We need 200,000 of these compound gears a year for the wheel drive of a toy. It turns at 610 rpm on a fixed 2 mm steel pin, greased, and passes up to 13.6 mN m. All gears are module 0.5, 20 degrees.

Positions are along the pin from the inner thrust face; the outer one is at 13.3 mm.
- Driven by a 10-tooth acetal pinion, profile shift +0.35, centre distance 11.05 mm, from 10.0 to 13.7 mm.
- Drives a 33-tooth acetal gear, shift -0.35, centre distance 10.80 mm, from 0.7 to 3.7 mm. That gear's 2 mm axle runs on past the outer end.
- Between them, other gears come within 6.1 mm of the pin's axis from 4.1 to 6.6 mm, and within 7.9 mm from 7.0 to 10.1 mm.

The centre distances leave 34 teeth for the large gear and 10 for the small one. The large gear has a tip radius of 8.8 mm, so it must stand beyond the neighbour that ends at 10.1 mm. It runs from 10.6 to 13.1 mm and clears the 2 mm axle by 1 mm. The pinion runs from 0.2 to 4.2 mm, and a 6.4 mm hub joins the two.

PA6 suits both acetal mates, since unlike plastics wear less on each other. At 13.6 mN m the pinion's teeth carry 13.6 / 2.5 = 5.4 N, which is light for nylon.

It is injection moulded. The bore is 2.1 mm, and its inner half opens with draft so that the long core pin releases. A 1 mm dish thins the web of the large gear.

CAD program (CadQuery, mm):

```python
"""Second gear. z runs outward along the pin, with the inner thrust face at z = 2.5: take off 2.5 for positions from that face."""

import math
import cadquery as cq

FINE_DRAFT = 0.6  # ribs, bosses and deep pockets
PIN_FREE = 2.1
MODULE = 0.5
THINNING = 0.03
SECOND = (34, -0.35)
SECOND_PINION = (10, 0.35)


def polar(distance, angle):
    return distance * math.cos(math.radians(angle)), distance * math.sin(math.radians(angle))


SECOND_X = (2.7, 6.7, 13.1, 15.6)
LEAD_IN = 0.2


def lean(height, angle):
    return abs(height) * math.tan(math.radians(angle))


def post(d, z0, z1, draft=FINE_DRAFT):
    """A boss or core pin from z0 to its free end at z1, where it is d across."""
    direction = cq.Vector(0, 0, math.copysign(1, z1 - z0))
    return cq.Workplane(obj=cq.Solid.makeCone(d / 2 + lean(z1 - z0, draft), d / 2, abs(z1 - z0), cq.Vector(0, 0, z0), direction))


def turned(*profile):
    """Revolves a profile of (radius, z) about z."""
    return cq.Workplane("XZ").polyline(profile).close().revolve(360, (0, 0, 0), (0, 1, 0))


def tip_radius(gear):
    """Gears of fewer than 10 teeth are topped, so that their teeth keep a land; both gears here have their full height."""
    count, shift = gear
    return MODULE * (count / 2 + shift + (0.9 if count < 10 else 1))


def teeth(gear, z0, z1):
    """Extrudes a 20 degree involute spur gear, one tooth along +x."""
    count, shift = gear
    pitch, pressure = MODULE * count / 2, math.radians(20)
    base, root, tip = pitch * math.cos(pressure), pitch + MODULE * (shift - 1.25), tip_radius(gear)

    def involute(angle):
        return math.tan(angle) - angle

    def half(r):
        return math.degrees(
            (MODULE * (math.pi / 2 + 2 * shift * math.tan(pressure)) - THINNING) / (2 * pitch)
            + involute(pressure)
            - involute(math.acos(min(base / r, 1)))
        )

    def at(r, side, tooth):
        return polar(r, 360 * tooth / count + side * half(r))

    foot = base if base > root + 0.05 else root
    middle = foot + (tip - foot) * 0.4
    outline = cq.Workplane("XY", origin=(0, 0, z0)).moveTo(*at(root, -1, 0))
    for k in range(count):
        if k > 0:
            outline = outline.lineTo(*at(root, -1, k))
        if foot > root:
            outline = outline.lineTo(*at(foot, -1, k))
        outline = (
            outline.threePointArc(at(middle, -1, k), at(tip, -1, k))
            .lineTo(*at(tip, 1, k))
            .threePointArc(at(middle, 1, k), at(foot, 1, k))
        )
        if foot > root:
            outline = outline.lineTo(*at(root, 1, k))
    return outline.close().extrude(z1 - z0)


def dish(r0, r1, face, depth):
    """Thins a gear's web from one face."""
    return turned((r0, face), (r1, face), (r1 - 0.2, face + depth), (r0 + 0.2, face + depth))


def shaft_hole(d, z0, z1):
    """A through hole with a lead-in at each end."""
    return turned((0, z0), (d / 2 + LEAD_IN, z0), (d / 2, z0 + 0.3), (d / 2, z1 - 0.3), (d / 2 + LEAD_IN, z1), (0, z1))


a, b, c, d = SECOND_X
result = (
    teeth(SECOND_PINION, a, b)
    .union(post(6.4, c, b))
    .union(teeth(SECOND, c, d))
    .cut(dish(2.6, 6.3, d, -1))
    .cut(shaft_hole(PIN_FREE, a, d))
    .cut(post(PIN_FREE, a, (a + d) / 2))
)
```
